- The stick by which a doll holds a marionette's control cross, in plain view.
- Datum: the point where the second stick crosses it.
- Second stick: 4 mm across, lying against the side of this one at a right angle. A 1 mm pin, 8 mm long, goes through both.
- Hand: a closed fired-clay fist with a 4.4 mm hole, centred 55 mm from the datum. The stem is cemented in and should reach 60 mm.
- Load: the marionette and cross, 45 g, hang at the datum.
- The other end is free, with nothing near it.
- Dry rooms; the doll moves it gently up and down.
- One to a doll, 40 dolls a year.

A light stick that is seen from close by suits varnished beech, turned from dowel so that the grain runs along it.

At 4 mm it enters the fist's 4.4 mm hole with 0.2 mm of cement all round. The load is small: 0.44 N × 55 mm = 24 N mm, or 24 / 6.3 = 4 MPa in the wood.

The stem is 66 mm long. It runs 60 mm from the crossing into the hand and 6 mm beyond the crossing, so the pin hole is not at the very end, where the wood could split. The hole is 1 mm and leaves 1.5 mm of wood on each side. A 5.2 mm bead is turned 3 mm from the free end.

The model, in OpenSCAD:

```openscad
// Cross stem.

$fn = 96;

STICK_D = 4;
BEAD_D = 5.2;
BEAD_IN = 3;
STEM_L = 66;
STEM_BEYOND = 6;
CROSS_PIN_D = 1;
first = -STEM_BEYOND;
last = STEM_L - STEM_BEYOND;
beads = [BEAD_IN - STEM_BEYOND];

module piece() {
    difference() {
        union() {
            translate([0, 0, first])
                cylinder(d = STICK_D, h = last - first);
            for (z = beads)
                translate([0, 0, z])
                    sphere(d = BEAD_D);
        }
        rotate([90, 0, 0])
            cylinder(d = CROSS_PIN_D, h = 2 * STICK_D, center = true);
    }
}

piece();
```
